Please design the stirrer shaft of a paint tank at 4.1 bar. Heights are from the underside of the lid; plus is up. An air motor's 8 mm shaft ends at +48.5. A sleeve with an 8.4 mm bore, reaching down to +33, joins it to yours by a 3 mm cross pin at +40.5. Two dry bushes, 12 mm bore, sit from +8.5 to +20.5 and from −27.6 to −39.6, with PTFE packing between them. Collars locate the shaft, each by an M3 set screw, at +26 and −45.3. The paddle's hub, 12 mm bore, has an M5 set screw at −293; the paddle ends at −306. The shaft goes in from below, through bushes and packing. Torque reaches 1 N m at stall, and pressure pushes up with 46 N. It stands in paint, at about 400 rpm. 1,200 a year.

Screw marks must not tear the packing when the shaft is drawn out, and that shapes its surface. The upper collar's screw lands on a part that passes both bushes and the packing, so it bears in a waist of 11.2 mm diameter with gentle flanks; burrs stay below the running surface. The two lower screws get flats about 1 mm deep and 8 mm long, since those places never reach the packing.

The shaft is 303 stainless, turned to 11.95 mm and 354 mm long. The paddle hangs about 265 mm below the lower bush, so stiffness matters more than torque: a 10 N side push moves it about 0.4 mm.

The top 15 mm is 8 mm in diameter for the sleeve and ends 1 mm short of the motor's shaft. There 1 N m makes 10 MPa of shear, before the cross hole. That hole is 3.4 mm, so the 3 mm pin floats.

CAD program (FreeCAD, mm):

```python
"""Shaft. Its top end is z = 0, which is +47.5 from the underside of the lid; plus is up.

BAND_Z, the top in SHAFT and the z in HUB are heights over the floor, where the lid's underside is at 366.
The heights in CASE and CRANK are from the plane of the motor's cylinders.
"""

import FreeCAD as App
import Part
from FreeCAD import Vector

BAND_Z = 353
LID = dict(t=6, rise=19)  # PTFE-lined
STAND = dict(floor=13, high=69)
SEAT = dict(roof=4, proud=0.5)  # its head is the stuffing box
PACKING = dict(thick=3.2, rings=3)
GLAND = dict(head=6, long=19)  # nipped up after the shaft is in, and again as the packing wears
BUSH = dict(bore=12, t=1)  # ISO 3547; the flanges take the thrust of both collars
SHAFT = dict(d=11.95, top=413.5, long=354, end=8, end_long=15, flat=1, waist=11.2)
COLLAR = dict(long=11, play=0.2)
COUPLING = dict(pin=7.5)  # floats on its two pins, so that motor and seat need not line up
SPRING_PIN = dict(clear=3.4)  # ISO 8752
HUB = dict(long=20, z=63)
CASE = dict(shoulder=-54)  # packed with grease
CRANK = dict(end=-80.5)
STAND_Z = BAND_Z + LID["rise"]
MOTOR_Z = STAND_Z + STAND["high"] - CASE["shoulder"]
SEAT_STEM = LID["t"] + STAND["floor"] + SEAT["proud"]
SEAT_Z = STAND_Z - LID["t"]
COUPLING_Z = (SHAFT["top"] + MOTOR_Z + CRANK["end"]) / 2
SHAFT_PIN = COUPLING_Z - COUPLING["pin"] - SHAFT["top"]
GLAND_Z = SEAT_Z - SEAT["roof"] - PACKING["rings"] * PACKING["thick"]
BUSH_Z = (SEAT_Z + SEAT_STEM, GLAND_Z - GLAND["long"] - GLAND["head"])
COLLAR_Z = (BUSH_Z[0] + BUSH["t"], BUSH_Z[1] - BUSH["t"] - COLLAR["play"] - COLLAR["long"])
SHAFT_WAIST, *SHAFT_FLATS = [z + COLLAR["long"] / 2 - SHAFT["top"] for z in COLLAR_Z] + [HUB["z"] + HUB["long"] / 2 - SHAFT["top"]]


def turned(*corners):
    """A revolved feature from its (diameter, height) corners."""
    points = [Vector(d / 2, 0, z) for d, z in corners]
    profile = Part.Face(Part.makePolygon(points + points[:1]))
    return profile.revolve(Vector(0, 0, 0), Vector(0, 0, 1), 360)


def shaft_waist():
    """The upper collar's screw bears in a waist with gentle flanks, which pass bushes and packing without harm."""
    s = SHAFT
    return [(d, SHAFT_WAIST + z) for d, z in ((s["d"], 3), (s["waist"], 1.5), (s["waist"], -1.5), (s["d"], -3))]


s = SHAFT
shaft = turned(
    (0, 0),
    (s["end"] - 1, 0),
    (s["end"], -0.5),
    (s["end"], -s["end_long"]),
    (s["d"] - 1.2, -s["end_long"]),
    (s["d"], -s["end_long"] - 2),
    *shaft_waist(),
    (s["d"], 1 - s["long"]),
    (s["d"] - 2, -s["long"]),
    (0, -s["long"]),
)

pin_hole = Part.makeCylinder(SPRING_PIN["clear"] / 2, 2 * s["d"], Vector(-s["d"], 0, SHAFT_PIN), Vector(1, 0, 0))
shaft = shaft.cut(pin_hole)

flat_x = BUSH["bore"] / 2 - s["flat"]
for z in SHAFT_FLATS:
    flat = Part.makeBox(s["d"] - flat_x, 2 * s["d"], 8, Vector(flat_x, -s["d"], z - 4))
    shaft = shaft.cut(flat)

result = shaft
Part.show(result)
```
